Design the hub that takes the drive from a gearmotor's shaft to a floating slider, in the feed drive of a pond boat. It turns at 60 rpm and sees 3 N m, or 6 when the screw jams.

Measure forward from the gearmotor's mounting face. The shaft is 10 mm thick with a flat 4 mm from its axis, and ends at 25 mm. The slider is bronze, 20 mm across, and starts at 25.5 mm; a slot 7.15 mm wide and 7 mm deep, with 1.5 mm chamfers at its mouth, runs across its face. Slider and hub may lie up to 1 mm off line.

The hub is fixed to the shaft on the bench, and then passes with the motor through a 28.2 mm hole. A sensor, whose tip is 15 mm from the axis and 15 mm from the mounting face, must see a magnet of 6 x 3 mm once a turn. The air is damp and dusty. Yearly need: 50.

The 28.2 mm hole caps the diameter, and 26 mm passes it with room to steer. It also brings the hub's surface to 2 mm from the sensor.

The body is 20 mm long, all of it on the shaft, with a 10 mm reamed bore. An M5 set screw bears on the shaft's flat at mid-length. A magnet pocket, 6.1 mm wide and 3.4 mm deep, lies a quarter turn away, so screw and magnet do not meet.

In front stands a tenon, 7 mm wide and 7 mm long, which enters the slider's slot with 0.5 mm left at the bottom. It can slide across, which takes up the offset, and it draws out lengthwise with the motor. The bore splits it into two tongues. At 6 N m they press on the bronze with about 22 MPa.

It is turned from 304, which does not rust in damp feed dust and runs well against greased bronze; the tenon is then milled. The set screw's hold at 6 N m should be tried.

The part in FreeCAD (millimetres):

```python
"""Coupling. The hub on the gearmotor's shaft. It is screwed fast on the bench, and passes through the 28.2 mm hole.
z = 0 is the body's front end, 25 mm forward of the gearmotor's mounting face, and z points back to the motor."""

import FreeCAD as App
import Part
from FreeCAD import Vector

TANG_W = 7
GEARMOTOR_SHAFT = 10
COUPLING_D, COUPLING_L, TENON_L, COUPLING_SCREW, MAGNET_AT = 26, 20, 7, 10, 10
X = Vector(1, 0, 0)
Y = Vector(0, 1, 0)
Z = Vector(0, 0, 1)
SIDES = (-1, 1)


def hole(at, normal, d, depth):
    """A drill's cylinder, from a place on a face into the part."""
    return Part.makeCylinder(d / 2, depth, at, -normal)


def blind_hole(at, normal, d, depth):
    """A drilled hole that ends in the drill's point."""
    point = Part.makeCone(d / 2, 0, 0.3 * d, at - normal * depth, -normal)
    return hole(at, normal, d, depth).fuse(point)


def block(x, y, z):
    """A box between two values on each axis."""
    size = [abs(b - a) for a, b in (x, y, z)]
    return Part.makeBox(*size, Vector(min(x), min(y), min(z)))


def turned(points):
    """Revolves a (radius, z) outline about z."""
    corners = [Vector(0, -r, z) for r, z in points]
    face = Part.Face(Part.makePolygon(corners + corners[:1]))
    return face.revolve(Vector(0, 0, 0), Z, 360)


COUPLING_PROFILE = [(COUPLING_D / 2 - 0.5, -TENON_L), (COUPLING_D / 2, 0.5 - TENON_L), (COUPLING_D / 2, COUPLING_L - 0.5), (COUPLING_D / 2 - 0.5, COUPLING_L)]
COUPLING_SCREW_SEAT = (Vector(COUPLING_D / 2, 0, COUPLING_SCREW), X)
MAGNET_SEAT = (Vector(0, COUPLING_D / 2, MAGNET_AT), Y)
MAGNET_POCKET = (6.1, 3.4)

part = turned([(GEARMOTOR_SHAFT / 2, -TENON_L), *COUPLING_PROFILE, (GEARMOTOR_SHAFT / 2, COUPLING_L)])
for s in SIDES:
    part = part.cut(block((-COUPLING_D, COUPLING_D), (s * TANG_W / 2, s * COUPLING_D), (-TENON_L, 0)))
part = part.cut(hole(*COUPLING_SCREW_SEAT, 5, COUPLING_D / 2))
part = part.cut(blind_hole(*MAGNET_SEAT, *MAGNET_POCKET))

result = part.removeSplitter()
Part.show(result)
```
